At the front of each of a robot's two tracks, a free roller guides two stretched rubber rings along the floor. It runs on a fixed M3 screw between two cheeks 15.6 mm apart; from the inner cheek's face the rings, of 3 mm cord, lie at 3.3 and 9.8 mm, and their centreline must run 19.5 mm from the axle so that they touch the floor. The rings press it against the axle with 11 N and turn it at about 92 rpm on dusty classroom floors. The plate behind it leaves a radius of 20 mm, and 800 are made a year.

The first question is whether it needs a bearing. On a 3 mm screw, 11 N over about 14 mm of bore is 0.26 MPa, and the surface slides at only 16 mm/s. Plain PLA should bear that dry, even on the screw's thread, so the bore is simply 3.4 mm.

The roller is 39 mm in diameter, which puts half of each cord below the rim in a groove 1.5 mm deep. At 15.0 mm long it has 0.3 mm of play at each cheek. The rim is only 12.7 mm wide, and a hub narrowing to 10 mm reaches on to the outer cheek, so little surface rubs there. Printed with its axis upright, the bore comes out round, and the grooves' 45° flanks need no support.

CAD program (build123d, mm):

```python
"""Idler. Turns on its axle screw; z = 0 is its own inner face, 0.3 mm outward of the inner cheek's face.
RING_X and SLOT_X are measured from the robot's middle."""

import math
from build123d import *

LEAD_IN = 0.4
CORD = 3.0
RING_X = (46.3, 52.8)
GROOVE_R = 1.6
IDLER_D, IDLER_W, IDLER_HUB_D, IDLER_BORE = 39.0, 12.7, 10.0, 3.4
SLOT_X = (43.0, 58.6)
SIDE_PLAY = 0.3
CUT = Mode.SUBTRACT


def outline(plane, corners):
    """A polygon of (x, y) or (x, y, corner radius)."""
    with BuildSketch(plane) as sketch:
        Polygon(*[c[:2] for c in corners], align=None)
        for x, y, radius in (c for c in corners if len(c) > 2 and c[2]):
            fillet(sketch.vertices().sort_by_distance((x, y, 0))[0], radius)
    return sketch.sketch


def ring_grooves(rim_r, inner_x):
    """Sections of the two ring grooves: a round bottom, and 45 degree flanks that print unsupported."""
    middle = rim_r - CORD / 2 + GROOVE_R
    with BuildSketch(Plane.XZ) as sketch:
        for x in RING_X:
            z, apex = x - inner_x, middle - GROOVE_R * math.sqrt(2)
            add(outline(Plane.XY, [(apex, z, GROOVE_R), (apex + 3, z - 3), (apex + 3, z + 3)]))
    return sketch.sketch


rim_r, bore_r, length = IDLER_D / 2, IDLER_BORE / 2, SLOT_X[1] - SLOT_X[0] - 2 * SIDE_PLAY
section = [(bore_r + LEAD_IN, 0), (rim_r - 0.3, 0), (rim_r, 0.3), (rim_r, IDLER_W, 0.6), (IDLER_HUB_D / 2 + 2, IDLER_W),
           (IDLER_HUB_D / 2, length), (bore_r + LEAD_IN, length), (bore_r, length - LEAD_IN), (bore_r, LEAD_IN)]
with BuildPart() as idler:
    revolve(outline(Plane.XZ, section), Axis.Z)
    revolve(ring_grooves(rim_r, SLOT_X[0] + SIDE_PLAY), Axis.Z, mode=CUT)

result = idler.part
```
